- Front plate of a robot's leg. It hangs from the leg top and passes the ankle servo's torque to the leg.
- Datum: middle of the upper edge, where it meets the leg top; distances go down.
- Leg top: 3 mm thick, with notches for two 5 mm tabs at 8 mm either side. An M3 screw comes down the middle and ends 5.7 mm below the datum.
- Ankle axis: 27 mm down, square to the plate. The servo horn lies on the front face, its arm pointing up. Its 7 mm hub passes back through the plate, and its screws, 1.7 mm, sit 8.3 and 13.3 mm above the axis.
- The foot rolls about that axis; its sole lies 19 mm below it.
- Load: 0.18 N m at stall, and 3.5 N fore and aft at the floor, 24 mm below the axis.
- Yearly need: 10,000.

Because the foot rolls about the ankle, I end the plate in a half circle about that axis. With a radius of 10.5 mm it stays 8.5 mm clear of the sole at every angle. The tabs fix the width at 21 mm.

The plate is 3 mm acrylic, laser-cut. The top edge has two tabs and a T-slot that holds an M3 nut, so the joint can be undone. The slot is 8.5 mm deep, which clears the screw's tip by 2.8 mm and stops 4.1 mm short of the nearest horn screw.

The roots of the two tabs are the weak section, with 10 mm of width in all. A push of 3.5 N at the floor acts 51 mm below them: 179 N mm / 15 mm³ = 12 MPa, about a sixth of acrylic's strength.

The hub hole is 7.15 mm, so the hub centres the plate and two screws in 2.2 mm holes carry the torque.

The model, in build123d:

```python
"""Front leg, drawn upside down: y = 0 is the edge that meets the leg top, and y runs down the leg to the ankle."""

from build123d import *

T = 3  # cast acrylic sheet
TAB_LEAD = 0.4  # chamfer on the tabs' corners
M2_HOLE = 2.2
TSLOT_W = 3.2
TSLOT_DEPTH = 8.5
NUT_SEAT = 2.7  # from a plate's shoulder to the nut in its T-slot
POCKET_W, POCKET_H = 5.8, 2.6  # takes an ISO 4032 M3 nut
HORN_HUB_D = 7
HORN_HOLES = [5.8 + 2.5 * k for k in range(5)]
HUB_HOLE = HORN_HUB_D + 0.15
ANKLE_HORN_SCREWS = (HORN_HOLES[1], HORN_HOLES[3])
LEG_W, LEG_L = 21, 27  # length from the leg top's underside to the ankle axis
LEG_TAB_W = 5
ABOVE = (Align.CENTER, Align.MIN)
BELOW = (Align.CENTER, Align.MAX)


def t_slot(depth=TSLOT_DEPTH):
    """Screw channel and nut pocket, running up from a shoulder at y = 0."""
    with BuildSketch() as slot:
        Rectangle(TSLOT_W, depth, align=ABOVE)
        with Locations((0, NUT_SEAT)):
            Rectangle(POCKET_W, POCKET_H, align=ABOVE)
    return slot.sketch


def tabs(width, pitch):
    """Two tabs below a shoulder at y = 0."""
    with BuildSketch() as pair:
        with GridLocations(pitch, 0, 2, 1):
            Rectangle(width, T, align=BELOW)
        chamfer(pair.vertices().group_by(Axis.Y)[0], TAB_LEAD)
    return pair.sketch


def round_ended(length):
    """A strip of the leg's width, from a shoulder at y = 0 to a half circle about an axis."""
    with BuildSketch() as strip:
        Rectangle(LEG_W, length, align=ABOVE)
        with Locations((0, length)):
            Circle(LEG_W / 2)
    return strip.sketch


with BuildPart() as plate:
    with BuildSketch():
        add(round_ended(LEG_L))
        add(tabs(LEG_TAB_W, LEG_W - LEG_TAB_W))
        add(t_slot(), mode=Mode.SUBTRACT)
        with Locations((0, LEG_L)):
            Circle(HUB_HOLE / 2, mode=Mode.SUBTRACT)
        with Locations(*[(0, LEG_L - r) for r in ANKLE_HORN_SCREWS]):
            Circle(M2_HOLE / 2, mode=Mode.SUBTRACT)
    extrude(amount=T)

result = plate.part
```
